- In a handheld welder, power semiconductors are screwed to a 2 mm aluminium tray above the drive motor. Their heat must pass from the tray into the air that the motor's fan draws along underneath, from rear to front.
- One piece goes under each side edge of the tray, flat against it. Datum: a point on the tray's underside, on its centreline; x forward, y outward, depth downward.
- Room: x -34.5 to 39.5, y 29.4 to 46.5, depth 21.3.
- The motor's housing takes a bite out of that room. It is 80 mm square with 22 mm corner radii, and its axis lies 43 mm down.
- On the right side only, two Ø6.3 nuts sit under the tray at x -28, y 41 and x 10, y 37.4. Their screws reach at most 3.4 mm down.
- Two countersunk M3 screws hold each piece from above, through holes in the tray at y 37.7: x -11 and 31 on the right side, x 11 and -31 on the left. They reach 6 mm below the tray.
- Make 2,000 a year, two per tool.

The section is the same along its whole length, so it is an extrusion in 6063-T6, sawn to 68 mm. The fins run lengthways, with the air.

A base 16.5 mm wide and 5 mm thick takes the heat from the tray. Three fins, 1.6 mm thick, reach 9, 15 and 21 mm below the tray, deeper toward the outside. That follows the motor's round corner and keeps about 1 mm from it. Three fins of 21 mm would hit the housing. Their sides add 2 x (4 + 10 + 16) = 60 mm of cooled outline to an underside 16.5 mm wide.

Two pockets, Ø7 and 4 mm deep, clear the nuts and screw ends, so the base can lie flat. Two M3 threads go through the base between the first and second fins, where a drill has room.

Turned end for end, the same piece fits the left edge. Its pockets simply stay empty there.

The part in build123d (millimetres):

```python
"""Heat sink. Hangs under each edge of the tray, on thermal paste, in the fan's intake air; its pockets clear the tray's nuts.

Drawn for the right edge, with x forward, y to the left and z up: outward and downward are negative here."""

from build123d import *

TRIACS = [(110, -15 - 11.2 * k) for k in range(3)]
BOOST_SWITCH_AT = (72, -41)
SINK_X, SINK_LENGTH, SINK_YS, SINK_BASE, SINK_FIN = 100, 68, (29.5, 46), 5, 1.6
SINK_FINS, SINK_SCREWS = [(35.2, 9), (40.2, 15), (45.2, 21)], [(-11, -37.7), (31, -37.7)]  # a fin's place and its depth under the tray


def holes(d, places, z0, z1):
    """Holes along z at places (x, y)."""
    add([Solid.make_cylinder(d / 2, z1 - z0, Plane((x, y, z0))) for x, y in places], mode=Mode.SUBTRACT)


SINK_POCKETS, SINK_POCKET_D, SINK_POCKET = [(x - SINK_X, y) for x, y in (BOOST_SWITCH_AT, TRIACS[-1])], 7, 4


def sink_section():
    """Of the right heat sink, from the tray's underside."""
    with BuildSketch() as sketch:
        with Locations((-SINK_YS[0], 0)):
            Rectangle(SINK_YS[1] - SINK_YS[0], SINK_BASE, align=Align.MAX)
        for y, depth in SINK_FINS:
            with Locations((-y, 0)):
                Rectangle(SINK_FIN, depth, align=(Align.CENTER, Align.MAX))
        fillet(sketch.vertices(), 0.5)
    return sketch.sketch


with BuildPart() as part:
    extrude(Plane.YZ.location * sink_section(), SINK_LENGTH / 2, both=True)
    holes(SINK_POCKET_D, SINK_POCKETS, -SINK_POCKET, 0)
    holes(3, SINK_SCREWS, -SINK_BASE - 1, 0)

result = part.part
```
